The control box on our loader needs a front cover that one person can take off and put back without holding it up while the screws go in. 20 a year.

The box is folded from 1.52 mm sheet, 268 mm wide and 508 mm high outside, and open at the front. From its middle, the roof's upper face is at +254 mm and the floor's underside at -254 mm; the floor's front rim is a stop for the cover, and the roof ends 1.5 mm behind that rim, which leaves room for a bend. The side walls' inner faces are 265 mm apart. Four M4 screws come through them from outside at heights of ±232 mm, 14 mm behind the cover's outer face.

Bond the cover to earth with an M5 ring terminal near (-95, -215), seen from inside. Keep routing dust out; nothing loads the cover but hands.

To free both hands for the screws, the cover hangs on the box. A flange along its top hooks over the roof, and its lower part rests on the floor's rim. It runs 6 mm past the floor, and that edge is the pull.

It is laser-cut from 1.52 mm DC01 sheet and bent on three sides. That gauge is stiff enough once it has flanges, and mild sheet bends tightly. The side flanges slip inside the walls with 0.3 mm of play each. They stand 24 mm deep, which puts the screw line at 14 mm well inside their flat part. Thin sheet holds too little thread for M4, so each flange has two 5.4 mm holes for pressed-in nuts.

The side flanges stop 4 mm short of the roof's underside, so the cover can be tilted off its hook. A 5 mm hole takes a pressed-in earth stud.

Two strips of 5 x 5 mm closed-cell foam, 267 mm long, close the corners to dust. Without them, an opening 3.3 mm wide and 4 mm high would lead into the box at each of the four corners, past the end of the side flange. They are stuck across the cover's inner face from wall to wall: one just under the roof, and one just above the floor, clear of the rim that the cover rests on. At the ends of the side flanges the foam is squeezed from 5 to 4 mm, and it presses 1 mm against each wall. It is soft enough to give when the cover is tilted.

The part in CadQuery (millimetres):

```python
"""Lid. It hangs on the box's roof by its hook and lies on the floor's rim, past which it stands as a pull; its outside lies on z = 0."""

import math
import cadquery as cq

GA16 = 1.52


def bend_radius(t):
    """Inside a bend on the brake."""
    return t


def setback(t):
    """From a right-angled bend's outer face to where the sheet is flat again."""
    return bend_radius(t) + t


BOX_W = 268
BOX_H = 508
BOX_D = 148
LID_SCREWS = [(y, BOX_D - 14) for y in (-232, 232)]
LID_PLAY, LID_HOOK, LID_PULL = 0.3, 14, 6
LID_EARTH = (-95, -215)


def flange(length, height, t, radius):
    """A bend and its upright flange, with the free corners rounded. The sheet's edge lies on the y axis, and the bend leaves it towards +x."""
    inner, outer = bend_radius(t), setback(t)
    c = math.sqrt(0.5)
    return (
        cq.Workplane("XZ")
        .moveTo(0, 0)
        .threePointArc((outer * c, outer - outer * c), (outer, outer))
        .lineTo(outer, outer + height)
        .lineTo(inner, outer + height)
        .lineTo(inner, outer)
        .threePointArc((inner * c, outer - inner * c), (0, t))
        .close()
        .extrude(length / 2, both=True)
        .edges("|X and >Z")
        .fillet(radius)
    )


w, top, low = BOX_W / 2 - 3 * GA16 - LID_PLAY, BOX_H / 2 - GA16, -BOX_H / 2 - LID_PULL
h = top - 4  # strips of foam close the corners beyond the side flanges

lid = (
    cq.Workplane("XY")
    .polyline([(-w, low), (w, low), (w, top), (-w, top)])
    .close()
    .extrude(GA16)
    .edges("|Z and <Y")
    .fillet(3)
)

hook = flange(2 * w, LID_HOOK, GA16, 3).rotate((0, 0, 0), (0, 0, 1), 90).translate((0, top, 0))
side = flange(2 * h, 21, GA16, 3).translate((w, 0, 0))
lid = lid.union(hook).union(side).union(side.mirror("YZ"))

screws = (
    cq.Workplane("YZ")
    .pushPoints([(y, BOX_D - z) for y, z in LID_SCREWS])
    .circle(5.4 / 2)
    .extrude(BOX_W / 2, both=True)
)
earth = cq.Workplane("XY").center(*LID_EARTH).circle(5 / 2).extrude(GA16)

result = lid.cut(screws).cut(earth)
```
